A fibre array rolls ±4° about its own axis on a cradle plate. At each end of the plate, four 2 mm balls run between it and a fixed race. Design the race.

Measured from the fibre's axis and the plate's end face:
- The plate has a 90° V-groove of 7 mm radius about the axis. The balls lie up to 41° either side of straight down, and the race must face the plate at 0.8 mm.
- Seat floor 8.5 mm below the axis, 28 mm wide, its corners rounded to 1.6 mm radius. Back wall 5.3 mm from the plate; at one end of the plate it is 0.2 mm further, with a set screw that pushes the race.
- M2 threads in the floor, 9.6 mm each side, 3.05 mm from the plate.
- A clamp rolls overhead, 3.3 mm below the axis when level. Screw heads must clear it too.
- The push on the balls is 50 N. No play is allowed.
- 240 a year.

Contact pressure decides the material. The 50 N push gives 12.5 N a ball and 8.8 N on each flank; on a ball of 1 mm radius that makes a contact 0.04 mm in radius and a peak of about 2.8 GPa. Soft metal would dent. So the race is milled from stainless 420, hardened, and its groove is ground afterwards.

The groove mirrors the plate's: a 90° V of 7 mm radius, 1.0 mm deep, which leaves the 0.8 mm gap. The body is 4.5 mm thick and fills the seat to its back wall, or to 0.2 mm short of it at the end with the set screw.

The middle, 14.6 mm wide, rises to 4.5 mm below the axis. That covers both flanks of the outermost balls. Beyond it, the ears are only 2 mm thick, so the M2 heads stay under the rolling clamp. Their 2.4 mm holes let the race move by the 0.2 mm that the set screw needs.

The model, in CadQuery:

```python
"""Arc race. x runs along the fibre's axis from the plate's middle, so the plate's end face is at x = 21.5; z points up, and the axis is at y = 0, z = 24."""

import math

import cadquery as cq

CLEAR = {2: 2.4, 2.5: 2.9, 3: 3.4, 4: 4.5, 6: 6.6}
FIBRE_Z = 24
ARC_R = 7
ARC_BALL_D = 2
ARC_GAP = 0.8
ROLL_L = 43
ROLL_Z = (15, 19.5)
RACE_T = 4.5
RACE_L = 24.6
RACE_Z = 15.5
RACE_CROWN = 14.6
RACE_EAR_Z = 17.5
RACE_SCREW_Y = 9.6
BOTH = (-1, 1)

RACE_X = ROLL_L / 2 + ARC_GAP
RACE_SCREWS = [(0, b * RACE_SCREW_Y) for b in BOTH]


def arc_groove(x, way):
    """A 90 degree V about the fibre's line, sunk into the face at x."""
    return (
        cq.Workplane("XZ")
        .moveTo(x - way * ARC_GAP / 2, FIBRE_Z + ARC_R)
        .polygon(4, ARC_BALL_D * math.sqrt(2))
        .revolve(360, (0, FIBRE_Z), (1, FIBRE_Z))
    )


base = cq.Workplane("XY", origin=(RACE_X + RACE_T / 2, 0, RACE_Z))
ears = (
    base.rect(RACE_T, RACE_L)
    .pushPoints(RACE_SCREWS)
    .circle(CLEAR[2] / 2)
    .extrude(RACE_EAR_Z - RACE_Z)
)
crown = (
    cq.Workplane("XY", origin=(RACE_X + RACE_T / 2, 0, RACE_EAR_Z))
    .rect(RACE_T, RACE_CROWN)
    .extrude(ROLL_Z[1] - RACE_EAR_Z)
)

result = ears.union(crown).cut(arc_groove(RACE_X, 1))
```
